- Holds one row of six free rollers in a 100 mm omni wheel for a 25 kg robot with three wheels. Each wheel has two rows.
- Rollers: 18 mm across at the middle, 24 mm long, on 3 x 32 mm steel pins, with a 0.5 mm thrust washer at each end. Their axes lie tangent to a 41 mm radius.
- Hub: flat face with a 42 mm pilot, and three M4 threads on a 26.5 mm radius. The roller axes lie 4.5 mm above this face.
- A 2 mm cover plate closes the row from outside, on the same screws.
- Load: 82 N on one roller, several times that in a knock.
- Carpet fibres get in; rollers are replaced now and then.
- Thirty a year.

Trapping the pins between this plate and its cover avoids cross-drilling, and a worn roller lifts out once three screws are undone.

The star is a laser-cut blank of 6 mm aluminium. Grooves, bore and holes are then machined in one set-up, so the pins run true to the hub. Each groove is 3 mm deep, so a pin lies flush under the cover with its axis 4.5 mm above the hub.

The six notches are 25.4 mm wide, which gives roller and washers 0.4 mm of end play. Each pin end then rests on 3.3 mm of metal. As the wheel turns, the load runs out to the roller's end, 12 mm from its middle. It points at the wheel's centre, so it crosses the pin's axis 10.1 mm from the middle, with 80 N of the 82 N square to the pin. The nearer pin end, borne 14.35 mm out, then takes 68 N. On 3.3 x 3 mm these are 7 MPa, so knocks do no harm.

The notches begin at a 31.5 mm radius, 0.5 mm inside the rollers. The arms end at 47.5 mm, 2.5 mm short of the tread, and stay off the floor. The screw holes lie between the notches, where the plate is widest.

The part in CadQuery (millimetres):

```python
"""Wheel star."""

import cadquery as cq

CLEAR = {3: 3.4, 4: 4.5, 5: 5.5, 6: 6.6}  # ISO 273 medium
WHEEL_R = 50
BARRELS, BARREL_D, BARREL_L, BARREL_PLAY = 6, 18, 24, 0.2
THRUST_WASHER = (7, 3.2, 0.5)  # nylon, M3: outside, bore, thickness
PIN_D, PIN_L, PIN_PLAY = 3, 32, 0.1
PIN_R = WHEEL_R - BARREL_D / 2
STAR_R = 47.5
STAR_T = 6
NOTCH_R = 31.5
STAR_SCREW_R = 26.5
HUB_PILOT = 42

notches = (
    cq.Workplane("XY")
    .polarArray(NOTCH_R + 15, 0, 360, BARRELS)
    .rect(30, BARREL_L + 2 * (THRUST_WASHER[2] + BARREL_PLAY))
    .extrude(STAR_T)
    .edges("|Z")
    .fillet(2.5)
)

pin_slots = (
    cq.Workplane("XY", origin=(0, 0, STAR_T - PIN_D))
    .polarArray(PIN_R, 0, 360, BARRELS)
    .slot2D(PIN_L + PIN_D + PIN_PLAY, PIN_D + PIN_PLAY, 90)
    .extrude(PIN_D)
)

star_screws = (
    cq.Workplane("XY")
    .polarArray(STAR_SCREW_R, 180 / BARRELS, 360, 3)
    .circle(CLEAR[4] / 2)
    .extrude(STAR_T)
)

result = (
    cq.Workplane("XY")
    .circle(STAR_R)
    .circle(HUB_PILOT / 2 + 0.025)
    .extrude(STAR_T)
    .cut(notches)
    .cut(pin_slots)
    .cut(star_screws)
)
```
